- Turns a slow cam's lift into a 14° swing that shifts a gear through a spring.
- Datum: pivot axis and the inner face of a side wall. Coordinates: toward tail, up.
- Pivot: a plastic hub, 18.7 mm across at the wall and 18.0 mm at 34 mm inboard, where a second wall stands.
- Cam: axis at (54, 0), radius 25 to 36.2 mm, 5.2 to 10.2 mm inboard.
- Cam roller: 13 mm across, 6.5 mm wide, 7.35 mm bore. At rest its centre is at (33.5, 25.3).
- Both springs: 9.6 mm outside, 0.8 mm wire, 24 mm fitted, 2.5 mm inboard. One pushes up at (−34, 0). The other lies between this part at (12, 34) and the shifted part's 3.5 mm seat at (−12, 34), which this part must also push back.
- Roller load: up to 25 N.
- Sandy water. 100,000 a year.

Roller, return spring and shift spring all act around one pivot, so I put them on a single 3.5 mm plate. Glass-filled PBT keeps it stiff in water, and injection moulding gives the outline and spring spigots directly.

The hub is 33 mm long and nearly fills the room between the walls. The cam pushes within that length, so the arm does not tip. Its bore tapers with the pivot and has 0.2 mm of play; the wall is about 2.2 mm.

The roller turns on a 7 mm stud, 7.1 mm long, which leaves it 0.6 mm of play under a screw and washer. The stud is 42 mm from the pivot.

At the top a fork encloses spring and seat. Its rear horn pushes through the spring, so gears that meet tip on tip can wait. Its front horn touches the seat directly and brings the shifted part back. The return spring sits at 34 mm on the nose side.

CAD program (OpenSCAD, mm):

```openscad
/* Cam arm. Swings on the pivot. Its fork holds the shift spring against the shifted part's seat: the spring shifts the gear, the fork's front horn brings it back.
The origin is on the pivot axis at the plate's inboard face, 4.2 mm inboard of the side wall's inner face; x points toward the tail, y up, z toward that wall. */

$fn = 96;
eps = 0.01;

DRAFT = 0.6;
LEAN = tan(DRAFT);
PILOT_D = 2.8;
END_PLAY = 0.3;
MODULE = 1;
PINION = 12;
IDLER = 36;
SHAFT_GEAR = 24;
SHAFT_Y = -34;
IDLER_Y = SHAFT_Y + MODULE * (SHAFT_GEAR + IDLER) / 2;
TURBINE_Y = IDLER_Y + MODULE * (IDLER + PINION) / 2;
SIDE_X = 87;
CAM_BASE_R = 25;
CAM_ARM_X = 79.8;
PLATE_T = 3.5;
FOLLOWER_ARM = 42;
FOLLOWER_D = 13;
FOLLOWER_W = 6.5;
STUD_D = 7;
FOLLOWER_GAP = 1;
ROCKER_X = SIDE_X + END_PLAY;
PIVOT_D = 18.8;
PIVOT_END_X = 47;
PIVOT_PLAY = 0.2;
SPRING_ARM = 34;
SPRING_D = 9.6;
SPRING_WIRE = 0.8;
SPRING_FITTED = 24;
SPIGOT_H = 2.5;

function corner_angle(a, b, opposite) = acos((a * a + b * b - opposite * opposite) / (2 * a * b));

function polar(centre, radius, angle) = centre + radius * [cos(angle), sin(angle)];

FOLLOWER_ANGLE = corner_angle(FOLLOWER_ARM, TURBINE_Y - SHAFT_Y, CAM_BASE_R + FOLLOWER_GAP + FOLLOWER_D / 2);

// A round boss or hole: d across at z0, and wider by its draft toward z1.
module post(d, z0, z1, at = [0, 0], draft = DRAFT) {
    translate([at[0], at[1], z0])
        cylinder(h = z1 - z0, r1 = d / 2, r2 = d / 2 + (z1 - z0) * tan(draft));
}

// Diameter of the tapered pivot at x, counted from the product's mid-plane; the side wall's inner face is at x = 84.
function pivot_d(x) = PIVOT_D - 2 * LEAN * (ROCKER_X - x);

SEAT_U = SPRING_FITTED / 2;
SEAT_T = 3.5;
SEAT_W = SPRING_D + 1.4;
SPIGOT_W = SPRING_D - 2 * SPRING_WIRE - 1.2;

follower = polar([0, 0], FOLLOWER_ARM, FOLLOWER_ANGLE);
stud = -FOLLOWER_W - 2 * END_PLAY;
end = PIVOT_END_X + 3.1 - CAM_ARM_X;
horn = -SEAT_U - SEAT_T;
top = SPRING_ARM + SEAT_W / 2;
floor = SPRING_ARM - SEAT_W / 2 - 2.5;
inner = (pivot_d(CAM_ARM_X + end) + PIVOT_PLAY) / 2;
outer = (pivot_d(CAM_ARM_X + PLATE_T) + PIVOT_PLAY) / 2;

// A convex piece of the plate, narrowing by its draft toward the outboard face.
module drafted() {
    hull() {
        linear_extrude(eps) children();
        translate([0, 0, PLATE_T - eps])
            linear_extrude(eps) offset(delta = -PLATE_T * LEAN) children();
    }
}

module rounded_rectangle(x, y, r) {
    offset(r) square([x - 2 * r, y - 2 * r], center = true);
}

module plate() {
    drafted() circle(PIVOT_D / 2 + 3.4);

    // Follower's arm
    drafted() hull() {
        circle(5);
        translate(follower) circle(5);
    }

    // Web below the fork
    drafted() polygon([[0, 0], follower, [SEAT_U + 6, floor], [horn - 6, floor], [horn - 6, 0]]);

    // Rear horn, with the spring's seat
    drafted() polygon([[SEAT_U, 10], follower, [SEAT_U + 6, top], [SEAT_U, top]]);

    // Front horn
    drafted() polygon([
        [horn, 0], [horn, top], [horn - 6, top],
        [-SPRING_ARM - SEAT_W / 2, 7], [-SPRING_ARM - SEAT_W / 2, 0]
    ]);

    // Spigots
    drafted() translate([-SPRING_ARM, 0]) rounded_rectangle(SPIGOT_W, 2 * SPIGOT_H, 1.5);
    drafted() translate([SEAT_U, SPRING_ARM]) rounded_rectangle(2 * SPIGOT_H, SPIGOT_W, 1.5);
}

module pivot_bore() {
    rotate_extrude() polygon([
        [0, end - eps], [inner, end - eps], [inner, end],
        [outer, PLATE_T - 0.6], [outer + 0.6, PLATE_T],
        [outer + 0.6, PLATE_T + eps], [0, PLATE_T + eps]
    ]);
}

difference() {
    union() {
        plate();
        post(PIVOT_D + 3.8, end, eps);
        post(STUD_D - 0.1, stud, eps, follower);
    }
    pivot_bore();
    post(PILOT_D, stud - eps, PLATE_T + eps, follower, 0);
}
```
